Design the flat spiral spring that drives a walking toy, 20,000 a year. It has no barrel.

Datum: the winding arbor's axis. The spring's inner end is held by the arbor's core, 5.6 mm across, with a 0.5 mm slot sawn right through it. The outer end is held by a fixed pillar, 3 mm in diameter, 16.7 mm from the axis. Along the axis there is 7.2 mm between the arbor's collar and the side plate. A 2.5 mm shaft crosses this space 15 mm from the axis.

The toy walks as long as the arbor gets 38 N mm or more. We want at least three turns of the key above that, and never more than 150 N mm after five turns. Users wind until it feels tight, so being wound solid must not break it. Lightly oiled, indoors.

Torque and turns settle the strip. At 7 × 0.3 mm and about 750 mm of working length, the rate is 2π × 206,000 × 7 × 0.3³/(12 × 750) = 27 N mm a turn. Five turns give 135 N mm. The torque falls to 38 at 1.4 turns, so 3.6 turns are useful.

Stress at five turns is 6 × 135/(7 × 0.3²) = 1,290 MPa, so the spring is coiled from hardened, polished strip.

It rests as 15 turns at a pitch of 0.65 mm, about 13 mm in radius, which clears the crossing shaft. Wound solid on the core, the same strip makes some 20 turns. It therefore goes tight a little after five, before the stress climbs much further. A hard pull on the key beyond that loads the two ends.

The inner end is a straight tang, 5.2 mm long, through the slot. The outer end is an eye wrapped 280 degrees round the pillar. Both ends are annealed, as hard strip would crack in bends this tight.

The model, in CadQuery:

```python
"""Mainspring. As it lies when run down."""

import math
import cadquery as cq

TANG_L = 5.2
TANG_R = 0.6
SPRING_T, SPRING_W, SPRING_PITCH, SPRING_HALF_TURNS = 0.3, 7, 0.65, 30  # 750 long: 27 N mm a turn, 135 at five turns, when the strip bears 1300 MPa
PILLAR_D = 3


def polar(radius, degrees, centre=(0, 0)):
    return centre[0] + radius * math.cos(math.radians(degrees)), centre[1] + radius * math.sin(math.radians(degrees))


def bearing(a, b):
    return math.degrees(math.atan2(b[1] - a[1], b[0] - a[0]))


def walk(start, heading, steps):
    """The start, middle (None if straight) and end of each piece of a bent wire or strip. A step is a length, or (degrees to the left, radius)."""
    pieces, here = [], start
    for step in steps:
        if isinstance(step, tuple):
            turn, radius = step
            side = math.copysign(90, turn)
            centre = polar(radius, heading + side, here)
            middle, there = (polar(radius, heading - side + turn * k, centre) for k in (0.5, 1))
            heading += turn
        else:
            middle, there = None, polar(step, heading, here)
        pieces.append((here, middle, there))
        here = there
    return pieces


SPRING_START, TANG_BEND_AT = (-TANG_L / 2, 0), (TANG_L / 2, -TANG_R)
SPRING_STEPS = [TANG_L, (bearing((0, 0), TANG_BEND_AT) - 90, TANG_R), *[(-180, math.hypot(*TANG_BEND_AT) + TANG_R + k * SPRING_PITCH / 2) for k in range(SPRING_HALF_TURNS)],
                8, (280, PILLAR_D / 2 + SPRING_T / 2 + 0.025)]


def strip(start, heading, steps, thickness):
    """The section of a bent strip whose middle follows the steps."""
    sides = []
    for left in (thickness / 2, -thickness / 2):
        sides.append(walk(polar(left, heading + 90, start), heading, [(s[0], s[1] - left * math.copysign(1, s[0])) if isinstance(s, tuple) else s for s in steps]))

    # out along one side, across the end and back along the other
    path = [(middle, there) for _, middle, there in sides[0]]
    path.append((None, sides[1][-1][2]))
    path += [(middle, here) for here, middle, _ in reversed(sides[1])]

    outline = cq.Workplane("XY").moveTo(*sides[0][0][0])
    for middle, end in path:
        outline = outline.threePointArc(middle, end) if middle else outline.lineTo(*end)
    return outline.close()


spring = strip(SPRING_START, 0, SPRING_STEPS, SPRING_T).extrude(SPRING_W).translate((0, 0, -SPRING_W / 2))

result = spring
```
